Power leads pass from a switch room through a steel bulkhead into a heater chamber. This part seals them there, so that air and dust don't follow. Heights are from the ground; all holes lie on one vertical line.

- Bulkhead holes: 53 mm at heights 1,175, 1,325, 1,475, 1,625, 1,775 and 1,925; 24 mm at 1,985.
- Through the lowest: twelve 4 mm² leads, about 20 mm across as a bundle.
- Through the next five: three 50 mm² leads each, 25 mm across as a bundle.
- Through the top one: one 5 mm signal cable.
- A roof rail lies at 2,010, and a side wall 60 mm from the line of holes.
- It must not chafe the insulation; lead surfaces may reach 90 °C.
- One is needed at each side of the bulkhead, 80 a year in all.

Separate grommets would mean seven pieces in three sizes. One strip of EPDM, 84 x 878 x 5 mm, covers all seven holes and is glued flat on the bulkhead. It overlaps the large holes by 15.5 mm at each side. Its ends lie at 1,131 and 2,009, just under the rail.

The holes are a little smaller than what passes through: 23 mm for the 25 mm bundles, 19 for the bundle of small leads and 4.5 for the signal cable. On the signal cable the rubber itself does the sealing. Round a bundle it can't: three leads of 11.6 mm make up the 25 mm, and a band drawn tight round them measures 71 mm, while the hole's rim measures 72. For the small leads both are about 60. There the rubber only bears on the outermost wires and keeps the bundle in place. Silicone makes the seal, so it must fill every gap between rubber and wires, and between the wires themselves.

EPDM stands the leads' 90 °C and has no hard edge to chafe them. A steel-rule die cuts outline and holes in one stroke. The strip is symmetrical about its line of holes, so one die serves both sides of the bulkhead. The corners have a radius of 8 mm.

CAD program (FreeCAD, mm):

```python
"""Right transit, drawn lying flat: Y is the height above the ground, and the holes lie on X = 0."""

import FreeCAD as App
import Part
from FreeCAD import Vector

TUBE = 50
EAVES = 2060
WALL_TOP = EAVES - TUBE
TRAYS = 6
TRAY_PITCH = 150
TRAY_FOOT = 1100
TRAY_LEVELS = [TRAY_FOOT + TRAY_PITCH * (k + 0.5) for k in range(TRAYS)]
LEAD_GRIP, TRIM_GRIP, LOOP_GRIP = 23, 19, 4.5  # holes for a power bundle, the small leads and the signal cable
TRANSIT_W = 84
TRANSIT_T = 5
TRANSIT_R = 8
TRANSIT_FOOT = 1130
LOOP_Z = 1985


def block(w, h, z0, z1, at, r):
    """Rectangular pad from z0 up to z1, centred on at, with its corners rounded."""
    x, y = at
    pad = Part.makeBox(w, h, z1 - z0, Vector(x - w / 2, y - h / 2, z0))
    corners = [e for e in pad.Edges if e.BoundBox.ZLength > (z1 - z0) / 2]
    return pad.makeFillet(r, corners)


def drill(shape, d, z0, z1, at):
    return shape.cut([Part.makeCylinder(d / 2, z1 - z0, Vector(x, y, z0)) for x, y in at])


trim = True

p = block(TRANSIT_W, WALL_TOP - TRANSIT_FOOT - 2, 0, TRANSIT_T, (0, (WALL_TOP + TRANSIT_FOOT) / 2), TRANSIT_R)
p = drill(p, LEAD_GRIP, 0, TRANSIT_T, [(0, z) for z in TRAY_LEVELS[1:]])
p = drill(p, LOOP_GRIP, 0, TRANSIT_T, [(0, LOOP_Z)])
if trim:
    p = drill(p, TRIM_GRIP, 0, TRANSIT_T, [(0, TRAY_LEVELS[0])])

result = p
Part.show(result)
```
